Under each arm tip of a small aircraft, a fitting must hold a tube leg so that it can be changed in the field with one key, while the fitting stays on the arm. The arm is 6 mm thick. Taking the leg's axis at the arm's top as datum, two M2.5 screws come down through the arm 8.6 mm to either side, with nuts 5 mm across flats that no spanner should have to hold. The leg is 9.525 mm in diameter, leans outward 2° and ends at the arm's top, where it bears in the arm. Motor screw heads begin 12 mm inboard. A hard landing with cargo can push the foot, 244 mm below the arm's top, sideways with 98 N. Yearly need: 800, used in dust and wet grass.

A leg that comes off with one key suggests a split clamp: a 9.6 mm bore, 0.075 over the tube, with a 1.6 mm slit closed by one M3 × 8 cap screw. The bore leans 2° and has a 0.7 mm lead-in. The socket is milled from 6061-T6 and anodised.

A 4 mm flange with two ears takes the arm's screws. Below it the collar has a flat beside each ear, 0.1 mm from the nut, which keeps the nut from turning. The pinch boss ends 11.6 mm inboard, clear of the motor screws.

The socket is 9 mm deep, so the leg is held over 15 mm, arm included. That is short: 98 N at the foot becomes 98 × 244/15 = 1,600 N at the mouth. I estimate that an M2 screw would stay elastic only to about 60 N at the foot. The screw is therefore an M3, which has 5.03 mm² of thread section against 2.07 and so stays elastic to about 60 × 5.03/2.07 = 146 N, above the 98 N needed. Its axis lies 8.9 mm inboard, where its 5.5 mm head just clears the fillet between boss and collar. The boss's outer corners are rounded only 0.5 mm, to leave the head its seat.

CAD program (FreeCAD, mm):

```python
"""Leg socket. z = 0 is the arm's underside, 6 mm below the leg's datum at the arm's top; x points outboard."""

import math
import FreeCAD as App
import Part
from FreeCAD import Vector

ARM_T = 6
M25_CLEAR = 2.7
M3_CLEAR = 3.2


def polar(radius, angle):
    return radius * math.cos(math.radians(angle)), radius * math.sin(math.radians(angle))


LEG_LEAN = 2
EAR_V = 8.6
EAR_R = 2.8
SOCKET_R, SOCKET_H, SOCKET_FLANGE, SOCKET_BORE, SOCKET_LEAD_IN = 6.4, 9, 4, 9.6, 0.7
SOCKET_FLAT = EAR_V - 2.6               # a flat beside each ear keeps its M2.5 nut from turning
SOCKET_MOUTH = Vector((ARM_T + SOCKET_H) * math.tan(math.radians(LEG_LEAN)), 0, -SOCKET_H)
PINCH_U, PINCH_Z, PINCH_W, PINCH_END, SLIT = -8.9, -6, 8, -11.6, 1.6       # the M3's head just clears the collar's fillet
ORIGIN, Z = Vector(0, 0, 0), Vector(0, 0, 1)


def eared(radius):
    """The plan of a leg's fittings: a round middle and two ears."""
    lean = math.degrees(math.asin((radius - EAR_R) / EAR_V))
    (x0, y0), (x1, y1) = polar(radius, lean), polar(EAR_R, lean)
    half = [
        Part.LineSegment(Vector(x0, y0, 0), Vector(x1, EAR_V + y1, 0)).toShape(),
        Part.makeCircle(EAR_R, Vector(0, EAR_V, 0), Z, lean, 180 - lean),
        Part.LineSegment(Vector(-x1, EAR_V + y1, 0), Vector(-x0, y0, 0)).toShape(),
        Part.makeCircle(radius, ORIGIN, Z, 180 - lean, 180 + lean),
    ]
    return Part.Face(Part.Wire(half + [edge.rotated(ORIGIN, Z, 180) for edge in half]))


def with_pinch(middle, height):
    """Add the pinch block to a middle that hangs from z = 0, and fillet where they meet."""
    block = Part.makeBox(-PINCH_END, PINCH_W, height, Vector(PINCH_END, -PINCH_W / 2, -height))
    body = middle.fuse(block).removeSplitter()
    corners = [e for e in body.Edges
               if -SOCKET_R < e.CenterOfMass.x < -1 and abs(abs(e.CenterOfMass.y) - PINCH_W / 2) < 0.01]
    return body.makeFillet(2.5, corners)


def socket_collar():
    """The part of the collar below the flange."""
    height = SOCKET_H - SOCKET_FLANGE
    # the circle starts at -x, so that its seam falls inside the pinch block
    circle = Part.makeCircle(SOCKET_R).rotated(ORIGIN, Z, 180)
    middle = Part.Face(Part.Wire([circle])).extrude(Vector(0, 0, -height))
    flats = Part.makeBox(3 * SOCKET_R, 2 * SOCKET_FLAT, height, Vector(-1.5 * SOCKET_R, -SOCKET_FLAT, -height))
    return with_pinch(middle.common(flats), height).translated(Vector(0, 0, -SOCKET_FLANGE))


def socket_flange():
    return with_pinch(eared(SOCKET_R).extrude(Vector(0, 0, -SOCKET_FLANGE)), SOCKET_FLANGE)


socket = socket_flange().fuse(socket_collar()).removeSplitter()
socket = socket.makeFillet(0.5, [e for e in socket.Edges
                                 if abs(e.CenterOfMass.x - PINCH_END) < 0.01 and abs(e.CenterOfMass.y) > 1])

# the half turn puts the seams of the bore and its lead-in in the slit
mouth = App.Placement(SOCKET_MOUTH, App.Rotation(Vector(0, 1, 0), -LEG_LEAN) * App.Rotation(Z, 180))
bore = Part.makeCylinder(SOCKET_BORE / 2, 3 * SOCKET_H, Vector(0, 0, -1.5 * SOCKET_H))
lead_in = Part.makeCone(SOCKET_BORE / 2 + SOCKET_LEAD_IN + 1, SOCKET_BORE / 2 + SOCKET_LEAD_IN - 1, 2, Vector(0, 0, -1))
socket = socket.cut(bore.transformed(mouth.toMatrix()))
socket = socket.cut(lead_in.transformed(mouth.toMatrix()))

for y in (EAR_V, -EAR_V):
    socket = socket.cut(Part.makeCylinder(M25_CLEAR / 2, SOCKET_H, Vector(0, y, -SOCKET_H)))

socket = socket.cut(Part.makeBox(-PINCH_END, SLIT, SOCKET_H, Vector(PINCH_END - 1, -SLIT / 2, -SOCKET_H)))

pinch = Vector(PINCH_U, 0, PINCH_Z)
socket = socket.cut(Part.makeCylinder(3 / 2, PINCH_W / 2, pinch, Vector(0, -1, 0)))
socket = socket.cut(Part.makeCylinder(M3_CLEAR / 2, PINCH_W / 2, pinch, Vector(0, 1, 0)))

result = socket
Part.show(result)
```
